Each of a quadcopter's four arms joins the centre to a motor and a leg. Measure x in mm outward along the arm from the motor's axis.
- The inner clamp's mouth is at x −138. The arm ends inside it at −178.5, against a stop that leans 4° from square. The outer end is at +14.
- Both clamps will be moulded to suit the arm's section. A 2.8 mm peg enters from above in each, at −158.3 (tilted 5°) and −13.4, reaching 1.8 deep.
- A speed controller, 38 × 16 × 7, lies inside at −70 with its leads, and sheds its heat through the arm.
- The tip carries 0.14 kg. Rotors turn at up to 9,800 rpm, and the arm must not ring at their speed.
- Whatever lies under the propeller costs thrust.
- A landing puts 12 N m on the arm at the clamp's mouth.
- 8,000 a year; no carbon tube.

Rotor speed tops out at 163 Hz, so stiffness rules. A round 16 × 1 tube in aluminium would ring near 140 Hz. A 24 mm one clears that, but blocks half as much air again.

A teardrop, 16 wide and 31 deep with its round edge up, has the depth without the width. With a 1 mm wall its second moments are about 6,800 and 2,200 mm⁴. From √(3EI/mL³)/2π, with 0.14 kg at 138 mm, it rings at about 310 Hz up and down and just under 180 Hz sideways. The second margin is slim and wants a test. Landing stress is 12 N m / 410 mm³ = 29 MPa.

At 8,000 a year an extrusion die pays, and 6063-T6 extrudes thin and conducts the controller's heat. The tube stands on edge around the controller with room for leads. After that it is sawn, with the root end 4° off square to meet its stop, drilled with two 3 mm holes in the crown for the pegs, and anodised.

The part in CadQuery (millimetres):

```python
"""Arm."""

import math
import cadquery as cq

WHEELBASE = 450
DIHEDRAL = 5  # the arms rise, so motors lean inward and legs splay
SEAT_Z = 214.5  # motor seat above the floor
HUB_TOP = 49  # above the motor seat
SEAT_R = WHEELBASE / 2 + HUB_TOP * math.sin(math.radians(DIHEDRAL))
ARM_W, ARM_H = 16, 31
ARM_WALL = 1
ARM_TAIL_R = 2.5
ARM_Z = -13  # its widest line, where both clamps are split
ARM_ROOT, ARM_TIP = -178.5, 14  # its ends, on that line
ARM_MITRE = DIHEDRAL - 1  # the root end lies against a stop with one degree of draft
ARM_PEG_H = 1.8  # each clamp has a peg that enters the arm's crown, so that neither can slide
ARM_TAIL = ARM_H - ARM_W / 2 - ARM_TAIL_R
ARM_FLANK_R = (ARM_TAIL ** 2 + (ARM_W / 2) ** 2 - ARM_TAIL_R ** 2) / (ARM_W - 2 * ARM_TAIL_R)
DECK_Z = 160  # upper face of the bottom plate
PEG_HOLE = 3
ROOT_R = 72
ROOT_SPLIT = SEAT_Z - DECK_Z + (ROOT_R - SEAT_R) * math.tan(math.radians(DIHEDRAL)) + ARM_Z / math.cos(math.radians(DIHEDRAL))
CORING_X = 13.4
ARM_IN_ROOT = cq.Location((SEAT_R - ROOT_R, 0, SEAT_Z - DECK_Z), (0, 1, 0), -DIHEDRAL)
ROOT_CROWN = ROOT_SPLIT + ARM_W / 2 / math.cos(math.radians(DIHEDRAL))
# on the arm's crown, each in its own clamp
ROOT_PEG_AT = cq.Location((0, 0, ROOT_CROWN))
TIP_PEG_AT = cq.Location((-CORING_X, 0, ARM_Z + ARM_W / 2))
ARM_PEG_HOLES = [ARM_IN_ROOT.inverse * ROOT_PEG_AT, TIP_PEG_AT]


def teardrop(plane, inset=0.0):
    """The arm's section: a round nose, two tangent flanks and a round tail."""
    nose, flank = ARM_W / 2 - inset, ARM_FLANK_R - inset
    sweep = math.asin(ARM_TAIL / (ARM_FLANK_R - ARM_TAIL_R))
    on_flank = lambda a, side: (side * (nose - flank * (1 - math.cos(a))), -flank * math.sin(a))
    return (
        plane.moveTo(-nose, 0)
        .threePointArc((0, nose), (nose, 0))
        .threePointArc(on_flank(sweep / 2, 1), on_flank(sweep, 1))
        .threePointArc((0, inset - ARM_TAIL - ARM_TAIL_R), on_flank(sweep, -1))
        .threePointArc(on_flank(sweep / 2, -1), (-nose, 0))
        .close()
    )


def along_arm(inset, start, end):
    plane = cq.Workplane("YZ", origin=(start, 0, ARM_Z))
    return teardrop(plane, inset).extrude(end - start)


arm = along_arm(0, ARM_ROOT - 5, ARM_TIP).cut(along_arm(ARM_WALL, ARM_ROOT - 5, ARM_TIP))

# the mitred root
mitre = math.radians(ARM_MITRE)
mitre_plane = cq.Plane(
    origin=(ARM_ROOT, 0, ARM_Z),
    xDir=(0, 1, 0),
    normal=(math.cos(mitre), 0, -math.sin(mitre)),
)
arm = arm.cut(cq.Workplane(mitre_plane).rect(2 * ARM_W, 2 * ARM_H).extrude(-10))

peg_hole = cq.Workplane("XY").cylinder(2 * ARM_PEG_H, PEG_HOLE / 2).val()
for at in ARM_PEG_HOLES:
    arm = arm.cut(cq.Workplane(obj=peg_hole.moved(at)))

result = arm
```
